A cleaver's lid is a shell with a sprung clamp arm inside, and this small part under the shell's nose keeps the arm from dropping out and lifts it when the lid opens. Take the point midway between two M1.6 threaded bosses as datum, on their lower faces: the bosses are at 5.9 mm to either side, and the arm's lip, 6 mm wide, rests at the same level from 0.2 to 2.8 mm behind their line, pressing down with about 5 N. The shell's walls are 10.1 mm to either side and 2.65 mm in front, and the arm's front face is 2.8 mm behind. It must come off with a screwdriver so that the arm can be fitted; 20,000 a year, for at least 48,000 openings.

The lip rests level with the bosses, so a flat plate screwed against them does the whole job. It is 19.3 mm wide and 5.2 mm deep, which fills the space between the walls and stops 0.2 mm short of the arm. The lip then has 2.3 mm to rest on.

Thickness is 2.5 mm. With 5 N midway between screws 11.8 mm apart, the bending moment is 5 × 11.8/4 = 15 N mm and the stress about 3 MPa, which is little for glass-filled nylon even after many openings. The thickness also leaves 1.5 mm under the screw heads once they are sunk by 1 mm, and M1.6 x 4 screws still get 2.5 mm of thread.

I mould it in PA6-GF30, with 2 degrees of draft and the counterbores formed in the tool, so nothing is machined.

CAD program (FreeCAD, mm):

```python
"""Nose plate. The brief's datum, midway between the bosses on their lower faces, is at (0, 17.5, 35.9) here; y points to the rear and z up."""

import math

import FreeCAD as App
import Part
from FreeCAD import Vector

LID_RIM = 33.4
ARM_HALF = 9.65
NOSE_Y, NOSE_T, NOSE_SINK, NOSE_SCREWS = (14.9, 20.1), 2.5, 1, [(-5.9, 17.5), (5.9, 17.5)]
CLEAR = {1.6: 1.8, 2: 2.2}

CORNER_R = 1
inset = NOSE_T * math.tan(math.radians(2))
top = LID_RIM + NOSE_T
x_c = ARM_HALF - CORNER_R
y_front, y_rear = NOSE_Y[0] + CORNER_R, NOSE_Y[1] - CORNER_R


def prism(points, along):
    return Part.Face(Part.makePolygon(points + points[:1])).extrude(along)


# Two crossing bars with drafted sides, and a quarter cone in each corner
long_bar = prism(
    [
        Vector(-x_c, NOSE_Y[0], LID_RIM),
        Vector(-x_c, NOSE_Y[1], LID_RIM),
        Vector(-x_c, NOSE_Y[1] - inset, top),
        Vector(-x_c, NOSE_Y[0] + inset, top),
    ],
    Vector(2 * x_c, 0, 0),
)
cross_bar = prism(
    [
        Vector(-ARM_HALF, y_front, LID_RIM),
        Vector(ARM_HALF, y_front, LID_RIM),
        Vector(ARM_HALF - inset, y_front, top),
        Vector(-ARM_HALF + inset, y_front, top),
    ],
    Vector(0, y_rear - y_front, 0),
)
corners = []
for i, (x, y) in enumerate([(x_c, y_rear), (-x_c, y_rear), (-x_c, y_front), (x_c, y_front)]):
    centre = Vector(x, y, LID_RIM)
    corner = Part.makeCone(CORNER_R, CORNER_R - inset, NOSE_T, centre, Vector(0, 0, 1), 90)
    corner.rotate(centre, Vector(0, 0, 1), 90 * i)
    corners.append(corner)

plate = long_bar.multiFuse([cross_bar] + corners).removeSplitter()

for x, y in NOSE_SCREWS:
    seat = Vector(x, y, LID_RIM)
    plate = plate.cut(Part.makeCylinder(3.4 / 2, NOSE_SINK, seat))
    plate = plate.cut(Part.makeCylinder(CLEAR[1.6] / 2, NOSE_T, seat))

result = plate
Part.show(result)
```
